Please design the piece that shifts a winch's jaw clutch. A rod beside the clutch moves 13 mm along its own axis and takes the clutch with it, while the clutch may be turning at up to 14 rev/min.

Take the clutch axis as datum. The clutch is 88 mm across and has a groove 8.6 mm wide with a floor of 60 mm diameter. The rod runs parallel, 55.6 mm above. Its journal there is 9.9 mm in diameter, with 8.6 mm between a shoulder and a clip. The rod also turns by 90 degrees, and your piece must not turn with it. A coil spring, 19 mm outside and 16 inside, sits round the rod and presses on your piece with up to 54 N.

The clutch is put in from below after your piece is on the rod. The housing leaves a radius of 83 mm round the clutch axis. Everything is greased. 1,000 a year.

A flat fork does this job: the groove keeps it upright while the rod turns in its hole. The load is small, 54 N at 55.6 mm or 3 N m, so stiffness and wear face matter more than strength. I cut it by laser from 8 mm S355 plate, which leaves 0.6 mm of play both in the groove and on the rod. Tumbling takes off the burrs and zinc keeps rust away.

The slot is 61.2 mm wide, 0.6 mm clear of the groove's floor on each side, and open downward so that the clutch enters from below. The arms run 14 mm past the clutch's axis, so they push on both sides of it. They are 12 to 14 mm wide and end in 3 mm radii.

Round the rod a 14 mm radius gives the spring its full seat. The hole is 10.2 mm, loose enough to swivel. An 8 mm blend joins this eye to the fork.

CAD program (CadQuery, mm):

```python
"""Yoke."""

import cadquery as cq

JAW_D = 88
ROD_Y = 55.6
JAW_GROOVE_D = 60
YOKE_T = 8
YOKE_PLAY = 0.6
ROD_PIN_D = 10

GROOVE_W = JAW_GROOVE_D + 2 * YOKE_PLAY

# The outline round two overlapping circles, blended where they meet
yoke = (
    cq.Workplane("XY")
    .circle(45)
    .extrude(YOKE_T)
    .union(cq.Workplane("XY").center(0, ROD_Y).circle(14).extrude(YOKE_T))
    .edges("|Z")
    .edges(cq.selectors.BoxSelector((-10, 40, -1), (10, 50, YOKE_T + 1)))
    .fillet(8)
)

# Jaw groove and open end
groove = (
    cq.Workplane("XY")
    .center(0, -JAW_D / 2)
    .slot2D(JAW_D + GROOVE_W, GROOVE_W, 90)
    .extrude(YOKE_T)
)
open_end = cq.Workplane("XY").center(0, -14 - 40 / 2).rect(100, 40).extrude(YOKE_T)
yoke = yoke.cut(groove).cut(open_end)

# Rounded tips
yoke = yoke.edges("|Z").edges("<Y").fillet(3)

# Rod pin hole
rod_pin = cq.Workplane("XY").center(0, ROD_Y).circle(ROD_PIN_D / 2 + 0.1).extrude(YOKE_T)

result = yoke.cut(rod_pin)
```
